Each of the machine's six stabilising arms swings on a hinge and has to be held at a chosen heading. The operator does that by dropping a pin in from above, and pulls it again by hand, often with gloves on.

The pin goes through an upper plate, the arm's 50 high block and a lower plate. The plates are 10 thick and 52 apart, and all the holes are 12.5. They lie 50 from the hinge's axis. There is 140 of free height under the lower plate.

Assume the foot, 640 from the hinge on the longest arms, gets shoved sideways with 1 kN. Rain, grit and being dropped on concrete are normal. That makes 720 pins a year.

A shove of 1 kN at the foot becomes 1 x 640 / 50 = 12.8 kN at the pin. The two plates share it, so a 12 diameter shears at 12.8 kN / (2 x 113 mm²) = 57 MPa. That is little; bending asks far more. A pin that bows bears on the block near the block's two ends, about 10 from the middle of each plate, which makes 6.4 kN x 10 mm / 170 mm³ = 376 MPa. If the load were spread evenly along the block, the lever would be 18.5 and the stress 696 MPa. Mild steel would bend, but hard bar, which yields at about 700 MPa, holds: with nearly twice the strength in the first case, and with nothing to spare in the second. Dents matter too, because a burr would jam the pin in its hole. So I turn it from 42CrMo4 bar as sold, at about 30 HRC, which needs no heat treatment afterwards, and zinc it.

The half millimetre of play lets it drop in when the arm isn't quite in line. The tip tapers over 3 mm to 8 across and finds the hole by itself.

Below the head the pin is 78 long: 72 through the plates and 6 beyond, so that the tapered tip is clear of the lower plate and the full diameter bears. The head is 22 across and 14 high, enough for a gloved grip, with its top edge chamfered.

CAD program (build123d, mm):

```python
"""Lock pin. Holds an arm at its heading."""

from math import radians, tan
from build123d import *

HINGE_T = 10
HINGE_GAP = 52
LOCK_D = 12


def cornered(*corners):
    """A face through corners (x, y), or (x, y, radius) where a corner is rounded."""
    runs = []
    for before, corner, after in zip((corners[-1], *corners), corners, (*corners[1:], corners[0])):
        here = Vector(corner[:2])
        back, on = (Vector(before[:2]) - here).normalized(), (Vector(after[:2]) - here).normalized()
        setback = corner[2] / tan(radians(back.get_angle(on) / 2)) if len(corner) > 2 else 0
        runs.append((here + back * setback, -back, here + on * setback))
    return closed(runs)


def closed(runs):
    """The face inside arcs (start, tangent, end) with straight lines between them."""
    edges = []
    for (start, tangent, end), following in zip(runs, (*runs[1:], runs[0])):
        if (end - start).length > 1e-6:
            edges.append(Edge.make_tangent_arc(start, tangent, end))
        if (following[0] - end).length > 1e-6:
            edges.append(Edge.make_line(end, following[0]))
    face = Face(Wire(edges))
    return face if face.normal_at().Z > 0 else -face


def half_section(*corners):
    """The section of a round piece through corners (radius, z), to revolve about z."""
    return Plane.XZ * cornered(*corners)


diameter = LOCK_D
head = 22
high = 14

r, length = diameter / 2, HINGE_GAP + 2 * HINGE_T + 6
with BuildPart() as pin:
    revolve(half_section((0, -length), (r - 2, -length), (r, 3 - length), (r, 0), (head / 2, 0), (head / 2, high - 2), (head / 2 - 2, high), (0, high)))

result = pin.part
```
